In a handling robot, eight M10 screws of class 12.9 clamp the aluminium lower arm to the shoulder reducer. Their heads must not sink into the casting. Design what lies between heads and casting.

- Screws: 92 mm pitch circle, at 13.5° and 40.5° to either side of the vertical, above and below the centre. Heads 16 mm across, preload 38 kN each.
- Casting: A356-T6, 11 mm screw holes, bearing stress at most 140 MPa. Its machined seat is a round recess of 113 mm.
- The screws are 40 mm long, pass 18 mm of casting and need at least 15 mm of thread in the reducer.
- An M8 grease plug in the centre must stay reachable.
- The joint carries 1,029 N m in both directions by friction.
- Grease and oil mist; 300 a year.

A bare head bears on π/4 × (16² - 11²) = 106 mm², which gives 358 MPa, well over twice what the casting may take. The load has to spread first.

I use one flat ring, 112 mm outside and 72 inside, 4 mm thick. Spread at 45°, each head's load reaches a circle of 24 mm, trimmed by the ring's 20 mm width and by the circles of the neighbouring screws. Less the hole's 12 mm mouth that is about 286 mm², or 133 MPa. The screws still have 40 - 18 - 4 = 18 mm of thread.

Under the heads the ring itself sees 38,000 / 88 = 430 MPa, so it is wear steel of 450 HB. That comes hard as plate and is laser-cut without later heat treatment.

The ring can't turn with a screw as loose washers can. Its holes are 10.5 mm, and its open middle leaves the grease plug free.

The fillet under an M10 head may be 11.2 mm across, 0.7 more than the hole, and this plate is harder than the screws, so a sharp edge could notch them and keep the heads from seating. A screw may also stand 0.25 mm off the hole's centre, and its fillet then reaches as far as a circle of 11.7 mm. So the holes are countersunk to 12 mm with a carbide tool, on both faces, and the ring fits either way up. That leaves each head 88 mm² to bear on, which the plate takes easily.

The model, in OpenSCAD:

```openscad
// Large load ring.

$fn = 96;

out_pcd = 92;
out_screw = 10;
RV_OUT_ANGLES = [for (middle = [90, 270], k = [-1.5, -0.5, 0.5, 1.5]) middle + 27 * k];
LOAD_RING_T = 4;
LOAD_RING_SINK = 12;  // across the holes' countersinks, which clear the fillet under a screw's head

outside = out_pcd + 2 * out_screw;
bore = out_pcd - 2 * out_screw;
hole = out_screw + 0.5;
eps = 0.01;

module load_ring_outline() {
    difference() {
        circle(d = outside, $fn = 192);
        circle(d = bore, $fn = 192);
    }
}

// A screw hole, chamfered on both faces, so that the ring fits either way up
module screw_hole() {
    r = hole / 2;
    edge = (LOAD_RING_SINK - hole) / 2;
    rotate_extrude()
        polygon([
            [0, -eps],
            [r + edge + eps, -eps],
            [r, edge],
            [r, LOAD_RING_T - edge],
            [r + edge + eps, LOAD_RING_T + eps],
            [0, LOAD_RING_T + eps]
        ]);
}

difference() {
    linear_extrude(LOAD_RING_T) load_ring_outline();
    for (angle = RV_OUT_ANGLES)
        rotate([0, 0, angle]) translate([out_pcd / 2, 0, 0]) screw_hole();
}
```
